Each pole of a 12 kV outdoor breaker needs an insulating support between the earthed box and the live interrupter housing. A drive rod runs up inside. Heights count from the support's sole.

- Below: a 2 mm gasket and a 3 mm roof with 20 mm holes, then an 8 mm plate that should take the load. Four M10 bolts on a 96 mm square.
- Above: a live housing 152 mm across, joined at 248 mm by four M8 bolts on a 124 mm circle and sealed by a 140 x 2 mm O-ring.
- Inside: a rod 46 mm across. A copper braid dips 3.5 mm below the upper joint, up to 42 mm from the axis.
- Room: 90 mm from the axis. Only on the -x side, from 221 mm up, a current transformer comes to 80 mm. It meets a boss 46 mm across, centred 17 mm above the joint, whose lowest 6 mm belong to the support.
- Load: 500 N sideways at 542 mm, and 1,470 N of lift while the contacts are shut.
- 42 kV for a minute, 75 kV impulse; at least 125 mm of air to earth and, outside, 300 mm of creepage.
- Rain, dew and sun. 1,800 a year.

Insulation and strength come from one piece of epoxy, gelled under pressure in a mould; 1,800 a year pay for the tool.

The tube is 96 mm outside, with a bore that narrows from 70 to 64 mm so that the core draws out. It is weakest just above the foot, at 52 mm. There 500 N × 0.49 m = 245 N m gives about 4 MPa. The rod keeps at least 9 mm of air around it.

Five sheds, alternately 142 and 133 mm across, lengthen the path for leakage current. The collar's bolt heads are live, but hang about 225 mm above the sole. The O-ring runs outside the bolt holes, and so does not keep out water that creeps along under the collar and past the washers. Washers and bolt heads are therefore bedded in neutral-curing silicone sealant, and tightened while it is wet; an acetic one would corrode the bolts. The sealant is renewed whenever a bolt has been out.

Four brass inserts are cast into the 165 mm foot. They stand 5 mm proud, through gasket and roof, so the load goes into the plate and not the sheet.

A 6 mm recess in the top gives the braid room; without it the braid would strike the rim of the bore. Two ribs under the collar lie on the mould's parting, where they come free.

The part in build123d (millimetres):

```python
"""Lower housing. Its sole lies on z = 0; ROOF, POLE_Z, COLLAR_LOW, SEAM, BAR_Z and the heights in LOWER_SHEDS count from 222 mm below it."""

import math
from build123d import *

def sin(a):
    return math.sin(math.radians(a))


def cos(a):
    return math.cos(math.radians(a))


def polar(centre, r, angle):
    return centre[0] + r * cos(angle), centre[1] + r * sin(angle)


O = (0, 0)
PARTING = 0.4  # height and half width of the seam that a resin mould leaves
CLEAR = {3: 3.4, 4: 4.5, 5: 5.5, 6: 6.6, 8: 9, 10: 11, 12: 13.5}
ROOF = 220
HOOD_T = 3
GASKET_T = 2
POLE_BOLTS = [(a * 48, b * 48) for a in (-1, 1) for b in (-1, 1)]
POLE_Z, POLE_FOOT_D, POLE_FOOT_H, POLE_FOOT_BORE, SUPPORT_D, SUPPORT_BORE = ROOF + GASKET_T, 165, 50, 100, 96, 64
COLLAR_SEAL, SEAL_DEPTH = (140, 2), 1.5
COLLAR_D = 152
COLLAR_LOW = 454
SEAM = 470
POLE_BORE = 90
LOWER_SHEDS = [(302 + 23.5 * k, d) for k, d in enumerate((142, 133, 142, 133, 142))]
COLLAR_BOLTS = [polar(O, 62, 22 + 90 * k) for k in range(4)]
BAR_Z, BOSS_X, BOSS_D = 487, 80, 46
INSERT = (18, 30)
INSERT_PROUD = GASKET_T + HOOD_T  # the inserts pass through the roof and stand on the pole plate, which so takes the pole's load
DOWN = (Align.CENTER, Align.CENTER, Align.MAX)
CUT = Mode.SUBTRACT


def outline(*corners):
    """A face through corners (u, v), rounded where a radius follows."""
    with BuildSketch() as face:
        Polygon(*[c[:2] for c in corners], align=None)
        for radius in sorted({c[2] for c in corners if len(c) > 2}):
            spots = [c[:2] for c in corners if c[2:] == (radius,)]
            fillet([v for v in face.vertices() if any(math.dist((v.X, v.Y), s) < 1e-4 for s in spots)], radius)
    return face.sketch


def half(*corners):
    """The half section (r, z) of a round piece."""
    return Plane.XZ * outline(*corners)


def stepped(start, *steps, bore=0, edge=0.5, lead=0):
    """The half section of a shaft from z = start through steps (diameter, to z). edge chamfers both ends, or (first, last); lead the mouths of the bore."""
    rim, z = [], start
    for d, to in steps:
        rim += [(d / 2, z), (d / 2, to)]
        z = to
    (first, _), (last, _), (a, b) = rim[0], rim[-1], edge if isinstance(edge, tuple) else (edge, edge)
    rim = [(first - a, start), (first, start + a), *rim[1:-1], (last, z - b), (last - b, z)]
    return half(*dict.fromkeys([(bore / 2, start + lead), (bore / 2 + lead, start), *rim, (bore / 2 + lead, z), (bore / 2, z - lead)]))


def sheds(core, rows, under, over, tip, base=0):
    """Corners of weather sheds (height, diameter) on a core, from below."""
    return [c for z, d in rows for c in ((core / 2, z - base - under, 2), (d / 2, z - base - tip / 2, tip * 0.45), (d / 2, z - base + tip / 2, tip * 0.45), (core / 2, z - base + over, 2))]


def drill(plane, d, depth, *spots):
    """Holes into the open part, from a plane that faces the drill."""
    with Locations(*[plane * Pos(*s) for s in spots or [O]]):
        Cylinder(d / 2, depth, align=DOWN, mode=CUT)


def face_groove(plane, bore, cord):
    """The drafted groove for an O-ring, in a face of the open part."""
    r = (bore + cord) / 2
    with Locations(plane):
        add(turned(half((r + 0.75 * cord, 0), (r + 0.7 * cord, -SEAL_DEPTH), (r - 0.7 * cord, -SEAL_DEPTH), (r - 0.75 * cord, 0))), mode=CUT)


def above(z):
    return Plane.XY.offset(z)


def turned(section):
    with BuildPart() as piece:
        revolve(section, Axis.Z)
    return piece.part


def insert_section():
    d, h = INSERT
    return stepped(0, (d, 12), (d - 3, 17), (d, h), edge=0)


def boss_outline(part):
    """The boss toward the transformer: what lies above (MIN) or below (MAX) the seam."""
    with BuildSketch() as face:
        with Locations((0, BAR_Z - SEAM)):
            Circle(BOSS_D / 2)
        Rectangle(2 * BOSS_D, BOSS_D, align=(Align.CENTER, part), mode=Mode.INTERSECT)
    return face.sketch


def parting_seams(*corners):
    """The mould's seams in front of the open part and behind it, along corners (r, z) of its wall."""
    (first, low), (last, high) = corners[0], corners[-1]
    bead = outline((first - 3, low), *[(c[0] + PARTING, *c[1:]) for c in corners], (last - 3, high), *[(c[0] - 3, c[1]) for c in corners[-2:0:-1]])
    for plane in (Plane.YZ, Plane.YZ.rotated((0, 0, 180))):
        extrude(plane * bead, PARTING, both=True)


top, flange = SEAM - POLE_Z, COLLAR_LOW - POLE_Z
with BuildPart() as housing:
    revolve(half((POLE_FOOT_BORE / 2, 0), (POLE_FOOT_D / 2, 0), (POLE_FOOT_D / 2 - 1, POLE_FOOT_H, 13), (SUPPORT_D / 2, POLE_FOOT_H + 2, 5),
                 *sheds(SUPPORT_D, LOWER_SHEDS, 2.5, 4.5, 3, POLE_Z), (SUPPORT_D / 2, flange, 3), (COLLAR_D / 2, flange, 1.5), (COLLAR_D / 2, top - 0.6), (COLLAR_D / 2 - 0.6, top),
                 (POLE_BORE / 2 + 3, top), (POLE_BORE / 2 - 3, top - 6, 4), (SUPPORT_BORE / 2, top - 6, 2), (SUPPORT_BORE / 2 + 3, 35, 10)), Axis.Z)
    rib = [(SUPPORT_D / 2 - 3, flange - 22), (SUPPORT_D / 2 + 2, flange - 22), (COLLAR_D / 2 - 4, flange + 1), (SUPPORT_D / 2 - 3, flange + 1)]
    for s in (-1, 1):
        extrude(Plane.YZ * outline(*[(s * r, z) for r, z in rib]), 6, both=True)
    extrude(Pos(-BOSS_X, 0, top) * (Plane.YZ * boss_outline(Align.MAX)), 15)
    parting_seams((COLLAR_D / 2, flange + 2), (COLLAR_D / 2, top - 1))
    parting_seams((SUPPORT_D / 2, POLE_FOOT_H + 1), (SUPPORT_D / 2, flange - 21))
    parting_seams((POLE_FOOT_D / 2, 1), (POLE_FOOT_D / 2 - 0.75, POLE_FOOT_H - 12))
    face_groove(above(top), *COLLAR_SEAL)
    drill(above(top), CLEAR[8], top - flange, *COLLAR_BOLTS)  # inside the O-ring: washers and bolt heads are bedded in sealant
    with Locations(*[(*p, -INSERT_PROUD) for p in POLE_BOLTS]):
        add(turned(insert_section()), mode=CUT)

result = housing.part
```
